In a small syringe pump, one block must carry the motor, two guide shafts and the syringe's barrel. Take the lead screw's axis and the face that stops the carriage as datum. The 4 mm h6 shafts lie 14.5 mm to each side and must be held firmly. On the nozzle side sits a 28 mm motor with a 22 mm pilot and four M2.5 threads, only 2.5 mm deep, on a 23 mm square. The syringe lies 28 mm above the screw and drops in from above: barrel 10.8 mm, flange 13 wide, 20 high and 1.5 thick, its middle 5.75 mm from the stop face. The syringe pushes toward its nozzle with 24 N; a stalled carriage hits the stop with 85 N. The base is 3.04 mm thick and its top lies 31.5 mm below the axis, with 3.4 mm holes at ±7 and 3.2 mm dowel holes at ±14, 6.5 mm from the stop face. A cover 15.5 mm above the axis is open from -12 to +16 mm across. Yearly need: 20.

Parallel shafts matter most here, so the motor seat and both shaft bores are cut in one set-up. Aluminium 6061 holds a press fit in thin walls: only 1.5 mm stands between the 22.03 mm motor seat and each 3.98 mm shaft bore.

The block is 40 mm wide and 13 mm thick. The M2.5 x 10 motor screws sit in counterbores 5 mm deep, which leaves 2 mm of thread in the motor's 2.5. The shoulder is 15 mm above the axis, 0.5 mm under the cover, with a 0.85 mm web over the upper counterbores.

A narrower tower passes through the cover's opening. Its 11 mm cradle is open at the top, and a 1.7 mm slot traps the flange; a side thread takes a screw that clamps it. The motor is drawn against one face while the barrel pushes the other way, so the thrust closes inside the block. Dowels and two M3 threads fix the foot.

The part in CadQuery (millimetres):

```python
"""Front block. Holds the motor, both rods and the syringe's barrel; z = 0 is the face that stops the carriage."""

import math
import cadquery as cq

CLEAR = {2: 2.4, 2.5: 2.9, 3: 3.4}  # clearance holes
PITCH = {2: 0.4, 2.5: 0.45, 3: 0.5, 4: 0.7}
LEAD_IN = 0.3


def corners(dx, dy, x=0, y=0):
    return [(x + i * dx / 2, y + j * dy / 2) for i in (-1, 1) for j in (-1, 1)]


FOOT_H = 3
BASE_T = 3.04
FLOOR_Z = FOOT_H + BASE_T
PUMP_Z = 37.5
SYRINGE_UP = 28
ROD_D = 4
ROD_X = 14.5
ROD_SEAT = ROD_D - 0.02
PUMP_W, PUMP_FOOT, TOWER_X, TOWER_R = 40, FLOOR_Z - PUMP_Z, (-10, 12.6), 2.1
FRONT_Y, FRONT_T, FRONT_TOP, FRONT_TOWER = 115, 13, 15, 27.5
BLOCK_SCREW_X, BLOCK_THREAD, DOWEL_X, DOWEL_D, DOWEL_LEN = 7, 9, 14, 3, 8
MOTOR_PILOT = 22
MOTOR_HOLES = corners(23, 23)
MOTOR_SEAT, MOTOR_SINK_D, MOTOR_SINK = MOTOR_PILOT + 0.03, 5.3, 5  # the pilot centres the motor between the rods
BARREL_D = 10.8
FLANGE_Y = 108.5
FLANGE_W, FLANGE_H, FLANGE_T, GRIP_SLOT = 13, 20, 1.5, 1.7
FLANGE_DROP = (FLANGE_H - FLANGE_W) / 2


def turned(points):
    """A round piece from its half section (r, z)."""
    return cq.Workplane("XZ").polyline(points).close().revolve(360, (0, 0), (0, 1))


def bore_tool(d, depth, lead_in=0.0):
    """What a drill, reamer or cutter takes out, from z = 0 down."""
    tip = d / 2 / math.tan(math.radians(59))
    mouth = [(d / 2 + lead_in, 0), (d / 2, -lead_in)] if lead_in else [(d / 2, 0)]
    return turned([(0, 0), *mouth, (d / 2, -depth), (0, -depth - tip)])


def tapped_tool(d, depth):
    """A blind thread, drilled four pitches deeper."""
    core = d - PITCH[d]
    drilled = depth + 4 * PITCH[d]
    return turned([(0, 0), (d / 2, 0), (d / 2, -depth), (core / 2, -depth), (core / 2, -drilled), (0, -drilled - 0.3 * core)])


RODS = [(-ROD_X, 0), (ROD_X, 0)]
CRADLE_D = BARREL_D + 0.2
GRIP_D = FLANGE_W + 0.2
FLANGE_SLOT_Z = FRONT_Y - FLANGE_Y - FLANGE_T / 2
GRIP_THREAD = 9.5
DOWEL_DEPTH = DOWEL_LEN - BASE_T + 1


def pump_block(low, high, tower, thickness):
    """The plain block, with the tower that reaches up through the cover's opening."""
    left, right = TOWER_X
    tower_foot = cq.selectors.BoxSelector((left - 1, high - 1, -1), (right + 1, high + 1, thickness + 1))
    return (
        cq.Workplane("XY")
        .polyline([
            (-PUMP_W / 2, low), (PUMP_W / 2, low), (PUMP_W / 2, high), (right, high),
            (right, tower), (left, tower), (left, high), (-PUMP_W / 2, high),
        ])
        .close()
        .extrude(thickness)
        .edges("|Z").edges(tower_foot).fillet(TOWER_R)
        .edges("|Z and >Y").fillet(1)
    )


def notch(d, y, z=0):
    """A U that is open at the top, round about the height y."""
    return cq.Workplane("XY", origin=(0, y + d, z)).slot2D(3 * d, d, 90)


def block_foot(z):
    """Two threads and two dowel holes in the block's foot."""
    thread, dowel = tapped_tool(3, BLOCK_THREAD), bore_tool(DOWEL_D, DOWEL_DEPTH)
    return [
        tool.rotate((0, 0, 0), (1, 0, 0), 90).translate((s * x, PUMP_FOOT, z))
        for s in (-1, 1)
        for x, tool in ((BLOCK_SCREW_X, thread), (DOWEL_X, dowel))
    ]


block = (
    pump_block(PUMP_FOOT, FRONT_TOP, FRONT_TOWER, FRONT_T)
    .cut(notch(CRADLE_D, SYRINGE_UP).extrude(FRONT_T))
    .cut(notch(GRIP_D, SYRINGE_UP - FLANGE_DROP, FLANGE_SLOT_Z).extrude(GRIP_SLOT / 2, both=True))
)

seat = bore_tool(MOTOR_SEAT, FRONT_T, LEAD_IN)
rod = bore_tool(ROD_SEAT, FRONT_T, LEAD_IN).rotate((0, 0, 0), (1, 0, 0), 180)
block = block.cut(seat.translate((0, 0, FRONT_T)))
for x, y in RODS:
    block = block.cut(rod.translate((x, y, 0)))

block = (
    block.faces("<Z")
    .workplane(origin=(0, 0, 0))
    .pushPoints(MOTOR_HOLES)
    .cboreHole(CLEAR[2.5], MOTOR_SINK_D, MOTOR_SINK)
)

grip_thread = tapped_tool(3, GRIP_THREAD).rotate((0, 0, 0), (0, 1, 0), 90)
block = block.cut(grip_thread.translate((TOWER_X[1], SYRINGE_UP - FLANGE_DROP, FLANGE_SLOT_Z)))
for tool in block_foot(FRONT_T / 2):
    block = block.cut(tool)

result = block
```
